Four posts hold a 3 mm deck 200 mm above the 10 mm base plate of a serving robot. Seen from the midpoint between the drive wheels they stand 116 mm to either side and 128 mm to front and rear, each fixed by an M8 screw from below and another from above, through 9 mm holes. A battery drawer 193 mm wide slides out between the rear pair. When someone pushes the robot at the shoulder, a post takes up to 300 N along its length, either way, and 25 N across. The space is indoors but near a mopped floor, and 1,200 posts a year are needed.

The loads are small: 25 N across a post held at both ends gives 25 x 100 / 511 = 5 MPa. Assembly decides the section instead. A round post would spin when its second screw is tightened, so I saw hexagon bar, 17 mm across flats, which a spanner can hold. It leaves 4.5 mm of wall round an M8 thread and about 10 mm between post and drawer.

Both ends are faced to 200 mm, so that the deck lies level, and chamfered. The M8 threads are 18 mm deep in 23 mm holes, more than either screw reaches. With two tapped ends on every piece, free-cutting steel saves time; zinc plating is enough against damp.

The model, in CadQuery:

```python
"""Lower pillar. Hexagon bar, so that a spanner holds it."""

import math

import cadquery as cq

PILLAR_FLATS = 17
LOWER_PILLAR = 200


def turned(*profile):
    """An outline (radius, z) revolved about z."""
    return cq.Workplane("XZ").polyline(profile).close().revolve(360, (0, 0, 0), (0, 1, 0))


def tapped(d, pitch, depth, drilled):
    core = d - pitch + 0.05 * (d == 8)
    return turned((0, 0), (0, -drilled - core * 0.18), (core / 2, -drilled), (core / 2, -depth), (d / 2, -depth), (d / 2, 0))


PILLAR_TAP = (8, 1.25, 18, 23)
CHAMFER = 0.5
length = LOWER_PILLAR

land = PILLAR_FLATS / 2 - CHAMFER
tap = tapped(*PILLAR_TAP)

result = (
    cq.Workplane("XY")
    .polygon(6, PILLAR_FLATS / math.cos(math.pi / 6))
    .extrude(length)
    .intersect(turned((0, 0), (land, 0), (land + 3, 3), (land + 3, length - 3), (land, length), (0, length)))
    .cut(tap.translate((0, 0, length)))
    .cut(tap.rotate((0, 0, 0), (1, 0, 0), 180))
)
```
